The drive belts of a glue robot are cut from the roll, and both ends lie with their teeth in a grooved anchor under the carriage. Something must keep the teeth in the grooves. Heights are measured down from the carriage's underside.
- 1,200 a year, four a machine.
- Anchor face: 31 mm wide, down to 27.5 mm, with M3 threads 11 mm to each side of its middle, 4.5 and 24.5 mm down.
- The belt's back lies flush with this face, in a seat from 7.0 to 22.2 mm down.
- Belt teeth are 1.15 mm high. The belt is tensioned to 35 N, and the motor's peak adds up to 120 N. A pull of 155 N on flanks that lean 0.48 to 1 lifts them with up to 74 N.
- A fixed wall passes 5.1 mm outside the anchor's face; screw heads, 1.65 mm high, must clear it too.
- On the Z axis a tension spring, 9.6 mm across, runs along the belt 3.35 mm outside the anchor's face, with its middle 11 mm down.
- The belt is changed in service.

A flat plate is enough, because the belt's back is flush with the anchor's face. It is laser-cut from 2 mm 5052-H32, tumbled and anodised, and needs no bend.

At 31 × 27 mm it covers the anchor, and it starts 0.5 mm below the carriage so that it seats on the anchor alone. The four 3.4 mm holes lie above and below the belt, which therefore isn't pierced, and undoing four screws frees both ends.

Thickness is a matter of room and stiffness. Plate and screw heads take 3.65 of the 5.1 mm, which leaves about 1.5 mm to the wall. The Z axis's spring is nearer: it leaves the plate 1.35 mm, and passes between the screw rows with at least 1 mm to the heads. If half the plate's width takes the whole lift over the 20 mm between screw rows, it bows 74 × 20³ / (48 × 69,000 × 10.3) = 0.017 mm. Teeth 1.15 mm high can't climb out through that.

The model, in CadQuery:

```python
"""Belt clamp."""

import cadquery as cq

CLEAR = {3: 3.4, 4: 4.5, 5: 5.5, 6: 6.6, 8: 9}
ANCHOR_L = 31
ANCHOR_H = 27.5
CLAMP_T, CLAMP_SCREWS = 2, [(x, z) for x in (-11, 11) for z in (-4.5, -24.5)]


clamp = (
    cq.Workplane("XY")
    .box(ANCHOR_L, ANCHOR_H - 0.5, CLAMP_T, centered=(True, False, False))
    .translate((0, 0.5, 0))
    .edges("|Z")
    .fillet(1)
)
screws = (
    cq.Workplane("XY")
    .pushPoints([(x, -z) for x, z in CLAMP_SCREWS])
    .circle(CLEAR[3] / 2)
    .extrude(CLAMP_T)
)
clamp = clamp.cut(screws)

result = clamp
```
